- Needed: 1,800 a year, to join the foot of a bushing's stem to a flexible link inside an oil-filled transformer.
- Datum: the stem's axis, and the underside of the bushing's inner insulator as z = 0, z up.
- The copper stem is 20 mm thick and ends at z = -3.
- The insulator, 71 mm across, has a groove right across its underside, 42 mm wide and 6 mm deep. The part must sit in it, keep the stem from turning while nuts above are tightened, and take the stem's pull.
- The link's upper lap is 30 mm wide and 60 mm long, from z = -69 to -9. It lies flat against a vertical face 42 mm from the axis and has two 11 mm holes, at z = -54 and -24.
- Current: 455 A continuous, 11.4 kA for 2 s.
- Oil up to 100 °C.

This part is conductor, key and clamp foot in one. It is an angle of 6 mm copper, laser cut, bent once and drilled. It is silver brazed to the stem and then tinned, so the current crosses no bolted joint there.

The flat leg is 40 mm wide and fills the depth of the 42 mm groove. The groove's sides stop it from turning more than about 2° as the stem's nut is tightened. A 20.25 mm hole leaves a narrow gap for the braze.

The other leg hangs to z = -69. The bend has a 7.5 mm inside radius, and the outer face is flat from z = -7.5 down, so the whole 60 mm lap bears.

The section is 40 × 6 = 240 mm². That gives 1.9 A/mm², or 455/174 = 2.6 A/mm² beside a bolt hole. In a short circuit, 11,400/240 = 48 A/mm² for 2 s warms the copper by about 30 K.

CAD program (build123d, mm):

```python
"""LV palm."""

from build123d import *

COVER_Z, COVER_T = 965, 6  # top face
LV_X = -160
LV_STEM = 20
LV_PALM_W = 40
CUSHION_T = 2
INNER_H = 45
OVAL = 36  # limbs and coils are two half rounds, so far apart; radii count from their centres
LV_R = (83, 104)
BAR_T = 6
BAR_R = 7.5
BAR_HOLE = 11
BAR_END = 15
BAR_PITCH = 30
FINISH_X = (-OVAL / 2 - LV_R[1], -196)
PALM_END_Z = 843
INNER_TOP = -COVER_T - CUSHION_T
INNER_BOTTOM = INNER_TOP - INNER_H
LV_REACH = LV_X - FINISH_X[1]


def outline(points, plane=Plane.XY):
    """A face through (u, v) corners; a third number rounds that corner, or chamfers it if negative."""
    with BuildSketch() as sketch:
        turn = sum(a[0] * b[1] - b[0] * a[1] for a, b in zip(points, [*points[1:], points[0]]))
        Polygon(*[p[:2] for p in (points if turn > 0 else points[::-1])], align=None)
        for u, v, size in (p for p in points if len(p) == 3):
            (fillet if size > 0 else chamfer)(sketch.vertices().sort_by_distance((u, v, 0))[0], abs(size))
    return plane * sketch.sketch.face()


stem = LV_STEM
width = LV_PALM_W
reach = LV_REACH

t, end = BAR_T, PALM_END_Z - COVER_Z - INNER_BOTTOM
with BuildPart() as part:
    extrude(outline([(-width / 2, 0), (reach, 0, BAR_R), (reach, end), (reach + t, end), (reach + t, t, BAR_R + t), (-width / 2, t)], Plane.XZ), width / 2, both=True)
    Hole((stem + 0.25) / 2)
    with Locations(*[Plane.YZ * Pos(0, end + BAR_END + k * BAR_PITCH) for k in range(2)]):
        Hole(BAR_HOLE / 2)

result = part.part
```
